In both shoulders and the neck of a robot, one servo turns the next, whose axis stands across the first. This part sits between them. Six a year.

Datum: the middle of the second servo's axis.
- Carrying servo: output disc with its face 23 from the datum, square to the line between the servos. Eight M2 threads on a 16 circle, and an 8 mm boss standing 2 proud.
- Carried servo: a disc at each end of its axis, faces 21 from the datum, 22 across, with the same threads and boss. One disc drives and the other idles.
- The head end of the carried servo swings 19.3 from its axis. Its sides lie 17.8 from the axis, and its tail swings toward the carrying servo by at most 10 degrees past square to the line between the servos.
- Either servo stalls at 3.1 N m.
- Arm or head is complete when it is joined here.

I want the part light, since the shoulders swing it, so I check whether 2 mm sheet will do. The drive enters one leg and twists the 24 mm base on its way to the carrying disc: 3,100 / (0.316 × 24 × 2²) = 102 MPa. 5052-H32 typically yields in shear near 110. That is little in hand, and sheet at the usual minimum, 160 in tension, yields in shear at 92: a stall then makes the surface yield, and can leave a slight twist. The base gives way only when it yields right through, at 92 × 2² × (3 × 24 − 2) / 6 = 4,290 N mm. That is 1.4 times the stall torque, so 2 mm stays.

The part is laser-cut and folded to a U, 42.3 wide inside for discs 42 apart. The boss seats in the legs are open slots, so a finished arm slides in, and five M2 screws per leg close the joint. The inside of the base is 21 from the axis and clears the servo's head by 1.7. With the tail 10 degrees past square, the servo's side clears the edge of the base by 21 × cos 10° − 12 × sin 10° − 17.8 = 0.8.

The base has a hole for the boss and four screws on the 16 circle. At stall they see 3.1 / (4 × 0.008) = 97 N each.

The model, in CadQuery:

```python
"""Horn fork."""

import math
import cadquery as cq

SHEET, THIN, THICK = 2, 1.5, 3
RADIUS = {THIN: 1.5, SHEET: 2, THICK: 4}  # inside a fold
CLEAR = {2: 2.2, 2.5: 2.7, 3: 3.4}  # clearance holes, ISO 273
FORK_PLAY = 0.3  # a folded fork is this much wider than what it takes, and its screws draw it shut
BOSS_PLAY = 0.2  # a hole round a horn's boss


class MX28:
    """Dynamixel MX-28 case and HN07 horn."""
    screw = 2
    horn_face = 21
    circle = 16
    boss = 8


RING_HALF = range(180, 361, 45)
RING_CORNERS = range(45, 360, 90)
PAST_AXIS = 3.2
HORN_FORK_W, HORN_FORK_H = 24, 23


def ring(servo, angles):
    """Places on a horn's screw circle."""
    return [(servo.circle / 2 * math.cos(math.radians(a)), servo.circle / 2 * math.sin(math.radians(a))) for a in angles]


def channel(gap, width, height, t=SHEET):
    """A U: the outside of its base on the XY plane, legs toward +z."""
    r = RADIUS[t]
    inside = (
        cq.Workplane("XY", origin=(0, 0, t))
        .box(gap, 2 * width, height, centered=(True, True, False))
        .edges("|Y and <Z")
        .fillet(r)
    )
    return (
        cq.Workplane("XY")
        .box(gap + 2 * t, width, height, centered=(True, True, False))
        .edges("|Y and <Z")
        .fillet(r + t)
        .cut(inside)
    )


def notch(servo, way, depth):
    """An open seat for a horn's boss at the origin, its mouth toward z = way."""
    d = servo.boss + BOSS_PLAY
    return cq.Workplane("YZ").center(0, way * d / 2).slot2D(2 * d, d, 90).extrude(depth, both=True)


s = MX28
width = HORN_FORK_W
height = HORN_FORK_H
base_holes = {MX28.boss + BOSS_PLAY: [(0, 0)], CLEAR[2]: ring(MX28, RING_CORNERS)}
t = SHEET

fork = (
    channel(2 * s.horn_face + FORK_PLAY, width, height + PAST_AXIS, t)
    .translate((0, 0, -height))
    .edges("|X and >Z")
    .fillet(2)
)
screws = (
    cq.Workplane("YZ")
    .pushPoints(ring(s, RING_HALF))
    .circle(CLEAR[s.screw] / 2)
    .extrude(2 * s.horn_face, both=True)
)
fork = fork.cut(notch(s, 1, 2 * s.horn_face)).cut(screws)
for d, points in base_holes.items():
    fork = fork.cut(cq.Workplane("XY", origin=(0, 0, -height)).pushPoints(points).circle(d / 2).extrude(t))

result = fork
```
